A sliding table ends its stroke against a shock absorber. Design what holds the absorber.

- Datum: the point where the table's bumper comes to rest is y 0, and y runs away from the table; the absorber's axis is x 0; the deck is z 0.
- Absorber: M14 × 1.5 over its full 70 mm, axis at z 46. The end of its collar is the solid stop and must be adjustable along y. Two thin nuts, 5 mm thick and 19 across flats, come with it.
- Deck: M6 threads at x 0, y 46 and y 70.
- Moving parts: the table passes at z 65, and a bar beside it at x 15. The same part serves at the other end of the stroke, where the bar is at x −15.
- Load: 3.4 J over 12 mm of stroke, so 280 N on average; allow 570 N.
- 120 a year.

The collar sets where the table stops, so the holder has to be stiff and the absorber adjustable. A plain 14.5 mm hole with a nut on each side does both; a tapped hole would need a lock nut anyway.

The block is an angle of 6061, 26 wide. Its upright is 18 thick, and at 570 N, with a lever of 31 mm down to the foot, it sees 570 × 31 / (26 × 18² / 6) = 13 MPa. The inner corner has a radius of 6.5, which a 12 mm cutter can follow on its way round the profile.

The foot runs backward, away from the table, so the blow presses its far end onto the deck and the front screw takes about 700 N. Both screws lie under the absorber and go in before it.

At 59 mm high it stays 6 under the table, and its side is 2 from the passing bar. It is milled from the side, drilled in a jig and anodised.

The part in CadQuery (millimetres):

```python
"""Stop block. An angle on the deck that holds a shock absorber, whose collar is the table's datum."""

import cadquery as cq

CLEAR = {2: 2.4, 2.5: 2.9, 3: 3.4, 4: 4.5, 5: 5.5, 6: 6.6, 8: 9, 10: 11}  # ISO 273
DOG_Z = 46
ABSORBER_D = 14
STOP_BLOCK_W, STOP_BLOCK_Y, STOP_BLOCK_FOOT, STOP_BLOCK_BOLTS = 26, (14, 32), 15, [(0, 46), (0, 70)]  # y from where the table's bumper comes to rest

(front, back), end, top = STOP_BLOCK_Y, STOP_BLOCK_BOLTS[-1][1] + 10, DOG_Z + STOP_BLOCK_W / 2

result = (
    cq.Workplane("YZ")
    .workplane(offset=-STOP_BLOCK_W / 2)
    .polyline([(front, 0), (end, 0), (end, STOP_BLOCK_FOOT), (back, STOP_BLOCK_FOOT), (back, top), (front, top)])
    .close()
    .extrude(STOP_BLOCK_W)
    .edges(cq.selectors.NearestToPointSelector((0, back, STOP_BLOCK_FOOT)))
    .fillet(6.5)
    .copyWorkplane(cq.Workplane("XZ", origin=(0, front, DOG_Z)))
    .circle((ABSORBER_D + 0.5) / 2)
    .cutBlind(-(back - front))
    .copyWorkplane(cq.Workplane("XY"))
    .pushPoints(STOP_BLOCK_BOLTS)
    .circle(CLEAR[6] / 2)
    .cutBlind(STOP_BLOCK_FOOT)
)
```
